A servo motor turns a robot on its base through one pair of spur gears and a reducer, and we need the driving gear, 300 a year. Distances run from the motor's mounting face along its shaft. The shaft is Ø35 from a shoulder at 10 mm to its tip at 79 mm, with a 10 x 8 x 28 key from 13 to 41 mm and an M12 thread 36 mm deep in the tip. The wheel has 108 teeth, module 2, 20°, and must turn at a quarter of the motor's speed; its axis is 135 mm away and its teeth lie from 110 to 135 mm. The motor gives 47.5 N m at peak and runs up to 3000 rpm. Gear and motor go in together through a Ø108 hole, into grease.

The wheel lies 31 mm beyond the shaft's tip, so this gear has to be a long sleeve with its teeth at the far end. A quarter of the speed means 27 teeth, Ø58 outside, which passes the hole easily.

The teeth run from 108 to 136 mm and overlap the wheel on both sides. At peak they carry 47.5 / 0.027 = 1760 N, about 100 MPa at the root. 42CrMo4, hobbed and induction-hardened, takes that and resists wear.

The Ø54 hub stands on the shaft's shoulder. An M12 screw through the gear pulls it there, with its head sunk inside the toothed end. The stem between is Ø44, below the tooth roots, so the hob can run out. The Ø35 bore narrows to the screw's hole, so no broach can pass; the keyway is slotted, and the tool runs out in a groove at 42 to 48 mm.

The model, in build123d:

```python
"""J1 pinion."""

import math
from functools import cache
from types import SimpleNamespace as Sizes
from build123d import *

LEAD_IN = 0.5
KEY35, SHORT_KEY35 = (Sizes(w=10, h=8, l=length, shaft=5, hub=3.3, back=back) for length, back in ((50, 3), (28, 38)))
FRAME180 = dict(frame=180, flange=18, pilot=114.3, pcd=200, m=12, shaft=35, reach=79, shoulder=10, tip=12, screw=40, cap_d=90, cap=53, notch=0, tail=85)
M1 = Sizes(name="AC servo motor 180 frame, 2.9 kW, 19 N m, 3000 rpm at most", rated=19, peak=47.5, kg=23, length=217, socket=126, key=SHORT_KEY35, **FRAME180)
BACKLASH = 0.04
PINION1 = Sizes(module=2, z=27, teeth=(108, 136), hub=54, stem=44, hub_end=92, screw=65, head=123, bore_end=85, run_out=(43, 42, 48))
CLEARANCE = {3: 3.4, 4: 4.5, 5: 5.5, 6: 6.6, 8: 9, 10: 11, 12: 13.5, 16: 17.5}
COUNTERSINK = {6: (13.44, 4)}  # ISO 10642: diameter, key
COUNTERBORE = {4: 8, 5: 10, 6: 11, 8: 15, 10: 18, 12: 20, 16: 26}


def facing(origin, normal, x=(1, 0, 0)):
    return Plane(origin=origin, x_dir=x, z_dir=normal)


def flipped(plane):
    return facing(plane.origin, -plane.z_dir, plane.x_dir)


XY = Plane.XY


def polar(r, angle, about=(0, 0)):
    return about[0] + r * math.cos(math.radians(angle)), about[1] + r * math.sin(math.radians(angle))


def corners(points):
    """The corner circles of a polygon (x, y, radius), taken anticlockwise; a hollow corner's radius is negative."""
    circles = []
    for before, point, after in zip(points[-1:] + points, points, points[1:] + points[:1]):
        here, r = Vector(*point[:2]), point[2] if len(point) > 2 else 0
        a, b = (Vector(*before[:2]) - here).normalized(), (Vector(*after[:2]) - here).normalized()
        centre = here + (a + b) * (r / abs(a.cross(b).Z) if r else 0)
        circles.append((centre.X, centre.Y, -r if a.cross(b).Z > 0 else r))
    return circles


def outline(circles, grow=0):
    """The face inside a band that is wrapped anticlockwise round circles (x, y, radius)."""
    circles = [(x, y, r + grow) for x, y, r in circles]
    normals = [math.degrees(math.atan2(b[1] - a[1], b[0] - a[0]) - math.acos(max(-1, min(1, round((a[2] - b[2]) / math.dist(a[:2], b[:2]), 9)))))
               for a, b in zip(circles, circles[1:] + circles[:1])]
    edges = []
    for k, (x, y, r) in enumerate(circles):
        arrive, leave, following = normals[k - 1], normals[k], circles[(k + 1) % len(circles)]
        sweep_angle = (leave - arrive) % 360 if r > 0 else -((arrive - leave) % 360)
        if r:
            edges.append(Edge.make_three_point_arc(*(polar(r, arrive + sweep_angle * t, (x, y)) for t in (0, 0.5, 1))))
        start, end = polar(r, leave, (x, y)), polar(following[2], leave, following[:2])
        if math.dist(start, end) > 1e-5:
            edges.append(Edge.make_line(start, end))
    return Face(Wire(edges))


def polygon(points):
    """A face from corners (x, y) or (x, y, radius), taken either way round."""
    area = sum(a[0] * b[1] - a[1] * b[0] for a, b in zip(points, points[1:] + points[:1]))
    return outline(corners(points if area > 0 else points[::-1]))


def turned(plane, profile):
    """A body of revolution about the plane's normal; the profile's corners are (radius, height) or (radius, height, fillet)."""
    return Solid.revolve(plane * (Plane.XZ * polygon(profile)), 360, Axis(plane.origin, plane.z_dir))


def prism(plane, face, low, high):
    return Solid.extrude(plane.offset(low) * face, plane.z_dir * (high - low))


def disc(plane, d, low, high):
    return Solid.make_cylinder(d / 2, high - low, plane.offset(low))


def cone_length(width, slope):
    return width / math.tan(math.radians(slope))


def seat(plane, *steps, lead=LEAD_IN, slope=45, above=10):
    """A stepped bore into the face whose normal is the plane's: (diameter, depth) for each step, with a lead-in at its mouth."""
    r = steps[0][0] / 2
    profile, top = [(0, above), (r + lead, above), (r + lead, 0), (r, -cone_length(lead, slope))] if lead else [(0, above), (r, above)], None
    for d, depth in steps:
        profile += [(d / 2, -top), (d / 2, -depth)] if top else [(d / 2, -depth)]
        top = depth
    return turned(plane, profile + [(0, -top)])


def clear(face, spots, m, depth, above=0, spot=None, d=None):
    """above: how high the metal stands over the head's seat; it is spot-faced or counterbored."""
    return Sizes(kind="clear", face=face, spots=spots, m=m, d=d or CLEARANCE[m], depth=depth, drilled=depth, through=True,
                 spot=(spot or COUNTERBORE[m]) if above else 0, above=above)


def cutters(holes):
    """The room that a pattern of holes takes."""
    r, top = holes.d / 2, max(holes.above, 0.5)
    mouth = holes.m / 2 if holes.kind == "tapped" else r
    profile = [(0, top), (holes.spot / 2, top), (holes.spot / 2, 0), (mouth, 0)] if holes.spot else [(0, top), (mouth, top)]
    if holes.kind == "countersunk":
        head = COUNTERSINK[holes.m][0] / 2
        profile = [(0, top), (head + top, top), (r, r - head)]
    if holes.through:
        profile += [(mouth, -holes.depth - 0.5), (0, -holes.depth - 0.5)]
    else:
        profile += [(mouth, -holes.depth), (r, -holes.depth)] if mouth > r else []
        profile += [(r, -holes.drilled), (0, -holes.drilled - 0.6 * r)]
    return [turned(holes.face.shift_origin(holes.face.from_local_coords(spot)), profile) for spot in holes.spots]


def drill(patterns):
    for holes in patterns:
        add(cutters(holes), mode=Mode.SUBTRACT)


def cut(*solids):
    for solid in solids:
        add(solid, mode=Mode.SUBTRACT)


def half_section(*points):
    """A sketch to be revolved about z, from corners (radius, height)."""
    with BuildSketch(Plane.XZ) as section:
        Polygon(*points, align=None)
    return section.sketch


def toothed(gear):
    """A disc with involute teeth, 20 degrees, one of them on +x."""
    pitch_r, angle = gear.module * gear.z / 2, math.radians(20)
    base, tip, root = pitch_r * math.cos(angle), pitch_r + gear.module, pitch_r - 1.25 * gear.module

    def half(r):
        here = math.acos(min(1, base / r))
        return math.degrees((math.pi * gear.module / 2 - BACKLASH) / (2 * pitch_r) + math.tan(angle) - angle - math.tan(here) + here)

    low, edges = max(base, root), []
    flank = [(r, half(r)) for r in (low, (low + tip) / 2, tip)]
    for k in range(gear.z):
        at = 360 * k / gear.z
        edges += [Edge.make_three_point_arc(*(polar(r, at + way * a) for r, a in flank)) for way in (1, -1)]
        edges += [Edge.make_line(polar(root, at + way * half(low)), polar(low, at + way * half(low))) for way in (1, -1) if low > root]
        edges.append(Edge.make_three_point_arc(*(polar(tip, at + way * half(tip)) for way in (-1, 0, 1))))
        edges.append(Edge.make_three_point_arc(*(polar(root, at + a) for a in (half(low), 180 / gear.z, 360 / gear.z - half(low)))))
    return prism(XY, Face(Wire(edges)), *gear.teeth)


def keyway(shaft, key, low, high):
    """DIN 6885, in a hub, toward +x."""
    return prism(XY, polygon([(0, -key.w / 2), (shaft / 2 + key.hub, -key.w / 2), (shaft / 2 + key.hub, key.w / 2), (0, key.w / 2)]), low, high)


PINION1_HOLE = clear(XY.offset(PINION1.head), [(0, 0)], M1.tip, PINION1.head - PINION1.bore_end, PINION1.teeth[1] - PINION1.head + 1)


@cache
def make_j1_pinion():
    gear = PINION1
    with BuildPart() as pinion:
        revolve(half_section((0, M1.shoulder), (gear.hub / 2, M1.shoulder), (gear.hub / 2, gear.hub_end), (gear.stem / 2, gear.hub_end + (gear.hub - gear.stem) / 2),
                     (gear.stem / 2, gear.teeth[0]), (0, gear.teeth[0])), Axis.Z)
        add(toothed(gear))
        cut(seat(flipped(XY.offset(M1.shoulder)), (M1.shaft, gear.bore_end - M1.shoulder)))
        cut(disc(XY, *gear.run_out), keyway(M1.shaft, M1.key, 0, gear.run_out[1] + 1))  # the slotting tool runs out in a groove
        drill([PINION1_HOLE])
    return pinion.part


result = make_j1_pinion()
```
